- Holds a laser distance sensor that watches a washer on a sliding rod. The reading tells a robot whether its tool rests on the ground.
- Datum: the rod's axis, at the washer's face in its foremost position; x forward, y to the left.
- The washer is 50 across and moves from x 0 to −16.
- The sensor measures 30 to 80 mm. It is 50 long, 36 high and 22 thick, weighs 90 g, and has two M5 threads 12 deep, 30 apart, in its side.
- A steel plate lug, 8 thick, can carry the part: outer face at y 33, rear edge at x 41, 20 high there.
- Shocks of 10 g from driving.
- 100 a year.

The sensor has to look at the washer from behind, and the only support lies in front of it. The bracket is a straight arm, 185 × 20 mm, that reaches back past the washer. Its inner face at y 33 clears the washer's edge by 8 mm.

The screw holes at x −105 and −75 put the sensor's front at −65. It then reads 65 to 49 mm, well inside its range.

The arm is cut from 8 mm S235, like the lug, and welded to it over 29 mm. It must not swing, or the reading would too: at 10 g the sensor's 9 N bends the 131 mm overhang by 0.04 mm, and the arm's own weight adds about as much. An M5 × 16 screw goes through the 8 mm and leaves 8 mm for the thread.

The model, in CadQuery:

```python
"""Sensor bracket."""

import cadquery as cq

SIDES = (-1, 1)  # rear, front
CLEAR = {3: 3.4, 4: 4.5, 5: 5.5, 6: 6.6, 8: 9, 10: 11, 12: 13.5}
SENSOR_X = 95
SENSOR_PITCH = 30
SENSOR_ARM = (70, 255, 20)
BRACKET_T = 8

SENSOR_HOLES = [(SENSOR_X + s * SENSOR_PITCH / 2, 0) for s in SIDES]


def make_sensor_bracket():
    """Reaches back from the lug. Drawn lying flat: x points forward, y down and z to the left. With the washer foremost, its rear face is at x = 185, the rod's axis at y = 0, and z = 0 is the arm's inner face, on the lug."""
    x0, x1, width = SENSOR_ARM
    return (
        cq.Workplane("XY", origin=(x0, 0, 0))
        .box(x1 - x0, width, BRACKET_T, centered=(False, True, False))
        .edges("|Z")
        .fillet(3)
        .faces(">Z")
        .workplane(origin=(0, 0, 0))
        .pushPoints(SENSOR_HOLES)
        .hole(CLEAR[5])
    )


result = make_sensor_bracket()
```
